A toy safe's dial should stay where the child leaves it. We want 0.02 to 0.10 N·m of drag, from a steady push of about 20 N between the door and the parts that turn.

The space is behind the door, around a 6 mm spindle. Taking the door's rear face as zero, a flat plastic spacer about 25 mm across begins 0.9 mm back. It turns with the spindle; the door doesn't. Paint on the door's two faces takes 0.16 mm of that space. The spindle's collar, 15 mm across, bears on the door's front and takes the same push. Fixed metal tabs come within 14.3 mm of the axis.

The drag should hardly change over years of indoor use. Quantity: 200,000 a year.

With only 0.9 mm of depth a coil spring is out, so I bend a flat washer about one line. It is stamped from 0.3 mm spring steel, zinc-plated and baked to drive out hydrogen.

On a bare door its bow is 0.6 mm high, which with the thickness fills the 0.9 mm; the paint presses it down to about 0.44 mm. Its two ends press on the door and its crown on the spacer. It is bent 4.5 degrees further when free, and pressing it back should give about 20 N; that is an estimate to be measured.

The drag then comes from two rubbing faces, the collar at a mean radius of about 5 mm and the crown at about 8 mm. With friction of 0.2 that is 20 × 0.2 × 13 = 52 N·mm, or 0.05 N·m, in the middle of the range.

The outside is 24 mm across, which gives the bow a long span and stays clear of the tabs. The hole is 6.4 mm for the spindle. A 15 mm bend radius leaves a smooth crown to slide on.

CAD program (CadQuery, mm):

```python
"""Bow washer. Its ends press on the door, its crown on the spacer.

The spindle's axis is y, which runs back from the bare door's front face; the door's rear face is y = 0.91.
"""

import math

import cadquery as cq

DOOR_T = 0.91
FLANGE = 4
BRACKET_T = 0.76
SPINDLE_D = 6
SPINDLE_PLAY = 0.4
BOW_D, BOW_T, BOW_RISE, BOW_R = 24, 0.3, 0.6, 15  # the bowed washer that gives the dial its drag
BOLT_PLAY = 0.8
BOLT_Y = FLANGE + BRACKET_T + BOLT_PLAY  # from the door's front to the spacer's rear end
bow_y = DOOR_T + BOW_T / 2

slope = math.atan2(BOW_RISE, BOW_D / 2)
sin, cos = math.sin(slope), math.cos(slope)
middle_r = BOW_R + BOW_T / 2
centre_y = bow_y + BOW_RISE - middle_r / cos  # centre of the bend at the crown


def bow_side(r):
    """The end, the start of the bend and the crown of the strip's face with bend radius r, at +x."""
    d = r - middle_r
    end = (BOW_D / 2 + d * sin, bow_y + d * cos)
    bend = (r * sin, centre_y + r * cos)
    return end, bend, (0, centre_y + r)


def mirrored(point):
    """The same point at -x."""
    return -point[0], point[1]


inner_end, inner_bend, inner_crown = bow_side(BOW_R)
outer_end, outer_bend, outer_crown = bow_side(BOW_R + BOW_T)

strip = (
    cq.Workplane("XY")
    .moveTo(*mirrored(inner_end))
    .lineTo(*mirrored(inner_bend))
    .threePointArc(inner_crown, inner_bend)
    .lineTo(*inner_end)
    .lineTo(*outer_end)
    .lineTo(*outer_bend)
    .threePointArc(outer_crown, mirrored(outer_bend))
    .lineTo(*mirrored(outer_end))
    .close()
    .extrude(BOW_D, both=True)
)

ring = (
    cq.Workplane("XZ")
    .circle(BOW_D / 2)
    .circle((SPINDLE_D + SPINDLE_PLAY) / 2)
    .extrude(-BOLT_Y)
)

result = strip.intersect(ring)
```
